At each end of a servo rotor that turns at up to 3000 rpm, a plate closes off the magnets and offers metal that can be cut away for balancing. The rotor's iron stack is 97.6 mm across and sits on a knurled shaft seat of 44.06 mm, over which the plate must pass; five 10 mm holes run through the stack on a 68 mm circle, and the magnets end flush with it and reach from 92 to 102 mm in diameter, where a band is wound round them. The front plate is held against a shaft collar 49 mm across, and a fixed boss stands 2.5 mm from the stack's end face; the yearly need is 40,000.

A plate of magnetic steel would short the magnets' flux from pole to pole at their ends, so this one is stainless 304. It is a flat disc with holes, stamped in one stroke of a compound die so that rim and bore run true, then tumbled.

It is 1.5 mm thick, which leaves 1 mm to the fixed boss. Cutting away 100 mm³ near the rim, at 47 mm radius, corrects 0.79 g x 47 mm = 37 g mm.

The outside is 101 mm. It covers nearly the whole height of the magnets but stays 0.5 mm below their crowns, clear of the band.

The bore is 44.3 mm, so the plate passes over the knurl without shaving it, and it still bears on the 49 mm collar. Five 10 mm holes line up with those in the stack.

The model, in build123d:

```python
"""Balance plate."""

import math
from build123d import *

CORE_BORE = 44
CORE_HOLES = (68, 10, 5)  # circle, diameter, count
BALANCE_PLATE = (101, 1.5)
BALANCE_BORE = CORE_BORE + 0.3  # passes over the knurl without shaving it


def polar(radius, angle):
    return radius * math.cos(math.radians(angle)), radius * math.sin(math.radians(angle))


def circle_of(diameter, count, start):
    return [polar(diameter / 2, start + k * 360 / count) for k in range(count)]


CORE_HOLE_SPOTS = circle_of(CORE_HOLES[0], CORE_HOLES[2], 0)

with BuildPart() as plate:
    with BuildSketch():
        Circle(BALANCE_PLATE[0] / 2)
    extrude(amount=BALANCE_PLATE[1])
    Hole(BALANCE_BORE / 2)
    with Locations(*CORE_HOLE_SPOTS):
        Hole(CORE_HOLES[1] / 2)

result = plate.part
```
